The control electronics of a field robot are mounted on one carrier, so that they can be wired on the bench and lowered in together. It rests on four rubber mounts with M6 threads, at ±90 mm lengthwise and ±232 mm across from its centre, in a space of 290 × 530 mm. It holds a 1.5 kg computer that sheds 30 W, with screws at (±93, −135); a motion sensor at (−89, 150) and (−27, 150); a radio at (12, 150) and (98, 150), all M5 with 5 mm of thread below the units' feet; and a circuit board on M3 standoffs with 6 mm studs at (±55, −25) and (±55, 65). The field shakes it. One per robot, 50 a year.

Everything screws down from above, and nobody can reach a nut underneath once the tray is in, so the plate itself must take the threads. That settles its thickness: 6 mm holds the M5 screws' 5 mm and the standoffs' 6 mm studs without anything standing out below.

I choose 6061-T6 aluminium. It taps well, spreads the computer's heat, and at 250 × 500 × 6 mm weighs 2.0 kg. A thinner sheet would need six pressed nuts and four more for the board.

The blank is laser-cut with 10 mm corners. Four 6.6 mm holes fit the mounts' screws, six holes are tapped M5 for the units and four M3 for the board. The plate stays flat, with no bends, so the motion sensor has a true face to sit on.

The part in OpenSCAD (millimetres):

```openscad
// Control tray.

$fn = 96;

CLEAR = 6.6;  // clearance hole for M6
TRAY = [250, 500, 6];
TRAY_MOUNTS = [for (x = [-90, 90], y = [-232, 232]) [x, y]];
CONTROL_BOARD_Y = 20;
CONTROL_BOARD_HOLES = [for (x = [-55, 55], y = [-45, 45]) [x, y]];
CONTROL_UNITS = [  // position, size
    [[0, -135], [170, 130, 60]],  // Computer
    [[-58, 150], [46, 40, 20]],   // Inertial sensor
    [[55, 150], [70, 60, 30]],    // Radio
];
EAR = 8;
eps = 0.1;


module centred(length, width, corner) {
    offset(r = corner)
        square([length - 2 * corner, width - 2 * corner], center = true);
}


module drill(spots, diameter) {
    for (spot = spots)
        translate([spot[0], spot[1], -eps])
            cylinder(d = diameter, h = TRAY[2] + 2 * eps);
}


function ears(units) = [
    for (unit = units, side = [-1, 1])
        [unit[0][0] + side * (unit[1][0] / 2 + EAR), unit[0][1]]
];


CONTROL_BOARD_SPOTS = [for (p = CONTROL_BOARD_HOLES) [p[0], CONTROL_BOARD_Y + p[1]]];


difference() {
    linear_extrude(TRAY[2])
        centred(TRAY[0], TRAY[1], 10);
    drill(TRAY_MOUNTS, CLEAR);
    drill(ears(CONTROL_UNITS), 5);
    drill(CONTROL_BOARD_SPOTS, 3);
}
```
